A robotic finger has a worm wheel in a slot at its joint, open toward the floor and toward the next link. Dust gets in and grease gets out. Close it.

- Slot: 4.6 mm wide, between two cheeks that are rounded to 5.7 mm radius about the joint's axis. Its two rear corners, seen from below, are rounded to 1.5 mm.
- Opening: from 4.8 mm behind the axis, along the underside, round the front and up to 2.5 mm above the axis.
- Behind the wheel the slot also opens into the inside of its own link, from about 3.5 mm below the axis to 1.3 mm above. That link has covers of its own, which are open at the joint.
- Wheel: 8.83 mm in diameter, turning about the same axis; it must not rub.
- The next link swings close round the cheeks, so nothing may stand out beyond them.
- No load except an occasional touch.
- It has to come out for greasing and go back in.
- 200 a year.

Between the wheel's 4.4 mm radius and the cheeks' 5.7 mm there is room for a thin curved strip. Its outside follows the cheeks at 5.7 mm. With a wall of 0.9 mm the inside lies at 4.8 mm and clears the teeth by nearly 0.4 mm. Behind the axis the curve runs on as a short flat, to the end of the opening. The way back into the link stays open: the link's covers shield it, but they are open at the joint, so some dust can still come in beside the cheeks and reach the wheel from behind. Some grease can creep out the same way, so the wheel gets a thin coat and no more, and at each greasing the old grease is wiped out with the dust in it.

The strip is 4.5 mm wide, 0.05 mm less than the slot on each side. That gap takes a thin bead of silicone, which seals, holds and can be peeled, so no screw or clip has to find room beside the wheel.

A mould would not pay for 200 small strips a year. They are printed in PA12 powder, many in one build, and the nylon stands up to grease. Such prints hold about 0.2 mm, but the strip has only 0.1 mm of play in all across the slot, 0.05 mm at its rear end and none at its upper end. So each strip is tried in its slot before the silicone goes on, and its flat sides and both ends are rubbed down on abrasive paper until it slips in and lies flush with the cheeks.

The part in CadQuery (millimetres):

```python
"""Gear guard. Shuts the wheel's slot toward the floor and the next link, and keeps the grease from getting out there"""

import math
import cadquery as cq

SPREAD_Z = 3.5
MODULE = 0.4
LEAD_ANGLE = 5
CORNER = 1.5
WALL = 0.8
SMALL_TEETH = 20
SMALL_CENTRES = 6.3
SMALL_FACE = 4.2
SMALL_MOTOR = 8
BOND = 0.05
SLOT = 2.3
TUBE = SMALL_MOTOR / 2 + WALL
NOSE = SMALL_FACE + WALL
ROOF = SMALL_CENTRES + TUBE
CHIN = 2.5
GUARD_T = 0.9
TAIL_T = 2.4
KEEL_TOP = SPREAD_Z - TUBE - TAIL_T
KEEL_BOTTOM = KEEL_TOP - 2

pitch_radius = MODULE * SMALL_TEETH / math.cos(math.radians(LEAD_ANGLE)) / 2
radius = -KEEL_BOTTOM
inner = radius - GUARD_T

x0 = BOND - pitch_radius - 2 * MODULE
x1 = 2 * NOSE
wheel_slot = (
    cq.Workplane("XY", origin=((x0 + x1) / 2, 0, CHIN))
    .rect(x1 - x0, 2 * (SLOT - BOND))
    .extrude(-2 * radius)
    .edges("|Z")
    .fillet(CORNER)
)

guard = (
    cq.Workplane("XZ", origin=(-ROOF / 2, 0, 0))
    .slot2D(ROOF + 2 * radius, 2 * radius)
    .slot2D(ROOF + 2 * inner, 2 * inner)
    .extrude(SLOT, both=True)
    .intersect(wheel_slot)
)

result = guard
```
